- Keeps dust out of an optical module's port while no cable is fitted, sometimes for months. Goes in and comes out by hand.
- All sizes in mm from the module's front plane (x = 0, inward positive) and the port's axis. The port's face lies at x 0.15.
- Mouth: up to 13.4 wide, 7.9 high, to x 5.
- Then a funnel, x 5.0 to 6.3, that narrows by 1.3 above and below to a passage 9.8 x 5.2.
- A keyway, 2.6 wide and 0.9 deep, along the passage's lower side.
- Two sprung hooks, 8.5 apart, 2.4 high, at x 1.4 to 1.9; behind them the width opens again by x 2.5.
- Bare guide pins reach forward to x 8.2 and must not be touched.
- In front, a pull loop leaves 14.9 of width at the port and 14 further out.
- Quantity: 100,000 a year, 0 to 70 °C.

A soft plug can seal, grip and come out without harming the hooks, so it is EPDM rubber, pressed in a mould parted on the middle plane.

The flange, 14 x 8.4, overlaps the 13.4 x 7.9 mouth on all sides and lies on the port's face. The stem is 7.2 long and stays 1 clear of the pins. It is 5.4 thick, so its end is squeezed by 0.2 in the 5.2 passage. Just behind the hooks it widens from 8.5 to 9.6, which gives them a ridge to hold. A key fills the keyway and allows only one way in.

Four ribs shaped to the funnel stop the stem there, so a hard push doesn't drive it toward the pins.

Outside, a flat neck 2.6 thick ends in a head 10.6 x 5.8. Fingertips catch behind the head's 1.6 step, and the whole handle passes through the loop.

The model, in FreeCAD:

```python
"""Dust plug."""

import FreeCAD as App
import Part
from FreeCAD import Vector

CATCH_X = 2.2
SLEEVE_DEPTH = 5
GUIDE = (9.7, 5.1)
KEY = (2.6, 0.9)
FUNNEL = (1.3, 0.6, 1.3)
PORT_FACE = 0.15
CATCH_GAP = 8.5
PLUG_FLANGE = (2.15, 14, 8.4)
PLUG_NECK, PLUG_HEAD, PLUG_STEM, PLUG_RIB = (8.3, 8, 2.6), (2.2, 10.6, 5.8), 7.2, (2.4, 3.6)


def bar(x, size):
    """A bar along x from the given x, with its length, width and height in size."""
    return Part.makeBox(*size, Vector(x, -size[1] / 2, -size[2] / 2))


def prism(points, direction):
    """A closed outline extruded along direction."""
    return Part.Face(Part.makePolygon(points + points[:1])).extrude(direction)


face = PORT_FACE - PLUG_FLANGE[0]
neck_end = face - PLUG_NECK[0]
ridge, waist, half = GUIDE[0] / 2 - 0.05, CATCH_GAP / 2, GUIDE[1] / 2

flange = bar(face, PLUG_FLANGE)
flange = flange.makeFillet(0.6, [e for e in flange.Edges if e.BoundBox.XLength > 1])
flange = flange.makeFillet(0.25, [e for e in flange.Edges if e.BoundBox.XMax < face + 0.01])
head = bar(neck_end - PLUG_HEAD[0], PLUG_HEAD)
head = head.makeFillet(0.6, [e for e in head.Edges if e.BoundBox.XLength > 1])
head = head.makeFillet(0.25, [e for e in head.Edges if e.BoundBox.XLength < 0.01])
neck_root = App.BoundBox(
    face - 0.1, -PLUG_NECK[1] / 2 - 0.1, -PLUG_NECK[2] / 2 - 0.1,
    face + 0.1, PLUG_NECK[1] / 2 + 0.1, PLUG_NECK[2] / 2 + 0.1,
)
plug = flange.fuse(bar(neck_end, PLUG_NECK)).fuse(head).removeSplitter()
plug = plug.makeFillet(1, [e for e in plug.Edges if neck_root.isInside(e.BoundBox)])

# The stem sits tight in the guide, its ridge behind the catches, its key in the keyway; ribs stop it in the funnel
side = [(0, waist), (CATCH_X - 0.3, waist), (CATCH_X + 0.25, ridge), (PLUG_STEM - 0.5, ridge), (PLUG_STEM, waist)]
stem = prism(
    [Vector(x, y, -half - 0.15) for x, y in [(x, -y) for x, y in side] + side[::-1]],
    Vector(0, 0, 2 * (half + 0.15)),
)
key = Part.makeBox(PLUG_STEM, KEY[0], half + KEY[1], Vector(0, -KEY[0] / 2, -half - KEY[1]))
rib = [(0, half + FUNNEL[2]), (SLEEVE_DEPTH, half + FUNNEL[2]), (SLEEVE_DEPTH + FUNNEL[0], half)]
ribs = [
    prism(
        [Vector(x, y, z) for x, z in [(x, -z) for x, z in rib] + rib[::-1]],
        Vector(0, PLUG_RIB[1] - PLUG_RIB[0], 0),
    )
    for y in (-PLUG_RIB[1], PLUG_RIB[0])
]

result = plug.multiFuse([stem, key] + ribs).removeSplitter()
Part.show(result)
```
